- Spins three scraping arms at up to 10,000 rpm on a motor shaft, and takes in the stripped wire.
- Datum: its front face, z = 0, rearward positive.
- Shaft: 11 mm shoulder at z = 48.5, then forward a 7.98 mm register 6.5 mm long and an M6 thread 7.5 mm long.
- Arms: 4 mm wide, 120 degrees apart, on 2 × 8 mm pins at radius 6.5, z = 2.5. Each underside lies 2 mm inside its pin. They swing 3.4 degrees, noses inward, from a stop near z = 21; their tails end at z = 25.5. Each pin carries about 50 N outward.
- Sliding ring: 11 mm bore, from z = 25.8. A DIN 471 circlip for 11 mm holds its spring; the groove's rear flank is at z = 35.7.
- Wire: up to 2.0 mm, to z = 30 at least.
- Guard: 19 mm bore at z = 0.
- 5,000 a year, changed as a spare.

Runout would shake the wire, so the carrier locates on ground faces: an 8 mm bore on the register centres it, its end squares it on the shoulder, and M6 only draws it tight. It is turned from C45 bar, then milled, and blackened against rust.

- Three slots, 4.05 mm wide, guide the arms. Their floors fall 0.3 mm toward the front, so each arm rests only on the rear edge and its nose can close.
- Pin holes of 1.98 mm give a press fit. At 50 N, a pin in double shear sees 8 MPa. The rim outside the hole thins from 1 mm at the slot to about 0.2 mm at the pin's end, so the load sits near the slot.
- The 17.4 mm flange clears the guard by 0.8 mm. A groove and a waist follow it.
- Behind the slots a neck makes room for the tails. The 10.95 mm hub guides the ring.
- A 3.2 mm bore passes the wire.

The model, in build123d:

```python
"""Carrier. The hub's bore centres it on the spindle, the hub's end squares it, and the thread only draws it tight."""

from math import radians, tan
from build123d import *

DRAFT = 0.6
SHAFT_D = 8
REGISTER_L = 6.5
SPIGOT_D = 6
FLANGE_R, FLANGE_L, FLANGE_EDGE, GROOVE_R, GROOVE_END = 8.7, 5, 0.3, 7, 7
WAIST_R, WAIST_END, BARREL_R, BARREL_END = 8, 12.5, 9, 21
PIVOT_R, PIVOT_AT, SPOT_D, SPOT_AT = 6.5, 2.5, 3.175, 4.2
PIN_HOLE = 1.98
WIRE_BORE, MOUTH_D, NECK_R, NECK_END = 3.2, 6, 4, 25.8
HUB_D, HUB_EDGE, CARRIER_L, PLAY = 11, 0.3, 48.5, 0.05  # PLAY: of arms and cone ring
REGISTER_DEPTH, REGISTER_DRILL, TAP_DEPTH, CORE_D, CORE_DEPTH = REGISTER_L + 0.5, SHAFT_D - 0.5, 15.5, 5, 17  # 8 H7 and M6
CLIP_AT = 34.6
CLIP_GROOVE = 10.5
CLIP_W = 1.1
ARM_W = 4
ARM_UNDER = -2
SLOT_W, SLOT_REAR, SLOT_FALL = ARM_W + PLAY, PIVOT_R + ARM_UNDER, 0.3  # the floor falls away under the closing nose
RING_R = 12.5
UP = (Align.CENTER, Align.CENTER, Align.MIN)
DOWN = (Align.CENTER, Align.CENTER, Align.MAX)


def lean(length, angle=DRAFT):
    return length * tan(radians(angle))


def turned(points, rounds=None):
    """A solid of revolution about Z from (radius, z) corners; rounds: {corner's index: radius}."""
    with BuildPart(mode=Mode.PRIVATE) as body:
        with BuildSketch(Plane.XZ) as section:
            Polygon(*points, align=None)
            for corner, radius in (rounds or {}).items():
                fillet(section.vertices().sort_by_distance(points[corner])[0], radius)
        revolve(axis=Axis.Z)
    return body.part


def slot_floor(z):
    return SLOT_REAR - SLOT_FALL * (1 - z / BARREL_END)


hub_r, core_end, register_end = (HUB_D - PLAY) / 2, CARRIER_L - CORE_DEPTH, CARRIER_L - REGISTER_DEPTH
with BuildPart() as carrier:
    add(turned([(MOUTH_D / 2, 0), (FLANGE_R - FLANGE_EDGE, 0), (FLANGE_R, FLANGE_EDGE), (FLANGE_R, FLANGE_L), (GROOVE_R, FLANGE_L), (GROOVE_R, GROOVE_END),
                (WAIST_R, GROOVE_END), (WAIST_R, WAIST_END), (BARREL_R, WAIST_END), (BARREL_R, BARREL_END), (NECK_R, BARREL_END),
                (NECK_R, NECK_END), (hub_r, NECK_END), (hub_r, CLIP_AT), (CLIP_GROOVE / 2, CLIP_AT),
                (CLIP_GROOVE / 2, CLIP_AT + CLIP_W), (hub_r, CLIP_AT + CLIP_W), (hub_r, CARRIER_L - HUB_EDGE), (hub_r - HUB_EDGE, CARRIER_L),
                (SHAFT_D / 2 + HUB_EDGE, CARRIER_L), (SHAFT_D / 2, CARRIER_L - HUB_EDGE), (SHAFT_D / 2, register_end), (REGISTER_DRILL / 2, register_end),
                (SPIGOT_D / 2, register_end - lean((REGISTER_DRILL - SPIGOT_D) / 2, 31)),
                (SPIGOT_D / 2, CARRIER_L - TAP_DEPTH), (CORE_D / 2, CARRIER_L - TAP_DEPTH), (CORE_D / 2, core_end),
                (WIRE_BORE / 2, core_end - lean((CORE_D - WIRE_BORE) / 2, 31)), (WIRE_BORE / 2, (MOUTH_D - WIRE_BORE) / 2)]))
    # a slot for each arm, and across it a spot-faced hole for the pivot pin
    with BuildPart(mode=Mode.PRIVATE) as slot:
        with BuildSketch(Plane.XZ):
            Polygon((slot_floor(0), 0), (RING_R, 0), (RING_R, BARREL_END), (SLOT_REAR, BARREL_END), align=None)
        extrude(amount=SLOT_W / 2, both=True)
        with Locations(Plane((PIVOT_R, -SPOT_AT, PIVOT_AT), z_dir=(0, 1, 0))):
            Cylinder(PIN_HOLE / 2, 2 * FLANGE_R, align=UP)
            Cylinder(SPOT_D / 2, FLANGE_R, align=DOWN)
    with PolarLocations(0, 3):
        add(slot.part, mode=Mode.SUBTRACT)

result = carrier.part
```
